- Stops a camera plate from sliding out of its dovetail when the locking screw is loose. It gives way when the plate is pushed in, and when the user presses a stud down.
- Datum: the floor that the plate slides on, z = 0.
- Lives in an upright bore, 4.15 mm across, that ends at z = -12. A spring of 3.6 mm outside diameter below it needs 6 mm of height.
- The plate has a slot in its underside, and 30 degree ramps 2.7 mm high at its ends.
- The stud is a 2 mm grooved pin, pressed in across at z = -3.5; it can travel 2.8 mm down.
- Load: 36 N sideways, when the camera points straight down.
- Showers and grit. 20 a year.

The ramps set how far the pin may stand up. At 2.5 mm it stays below their 2.7 mm, so the plate rides over it and pushes it down by itself. Pressing the stud lowers it 2.8 mm, which takes its top 0.3 mm under the floor and frees the plate.

The pin is 8.5 mm long. That leaves 6 mm in the bore, one and a half diameters of guidance, and 6 mm below for the spring.

Sideways, 36 N on a 4 mm pin is 3 MPa of shear. Wear and rust matter more, hence stainless 303 in bright bar at size: it is only parted off and chamfered 0.3 mm at both ends. The 2 mm hole for the stud goes right across, 2.5 mm from the foot, and leaves 1 mm of metal on each side. It lies inside the bore at rest, away from the end that takes the load.

CAD program (FreeCAD, mm):

```python
"""Catch pin. The solid stands with its foot on z = 0; the floor that the plate slides on is at z = 6.

SLIDE_BOTTOM (that floor) and CATCH_STUD_Z are heights from the camera's tilt axis, 35 mm above the floor.
"""

import FreeCAD as App
import Part
from FreeCAD import Vector

LEAD_IN = 0.3
SLIDE_BOTTOM = -35
CATCH_D = 4
CATCH_L = 8.5
CATCH_RISE = 2.5
CATCH_STUD = (2, 10)
CATCH_STUD_Z = -38.5

CATCH_FOOT = SLIDE_BOTTOM + CATCH_RISE - CATCH_L

pin = Part.makeCylinder(CATCH_D / 2, CATCH_L)
pin = pin.makeChamfer(LEAD_IN, [e for e in pin.Edges if isinstance(e.Curve, Part.Circle)])
hole = Part.makeCylinder(
    CATCH_STUD[0] / 2, 2 * CATCH_D, Vector(-CATCH_D, 0, CATCH_STUD_Z - CATCH_FOOT), Vector(1, 0, 0)
)
pin = pin.cut(hole)

result = pin
Part.show(result)
```
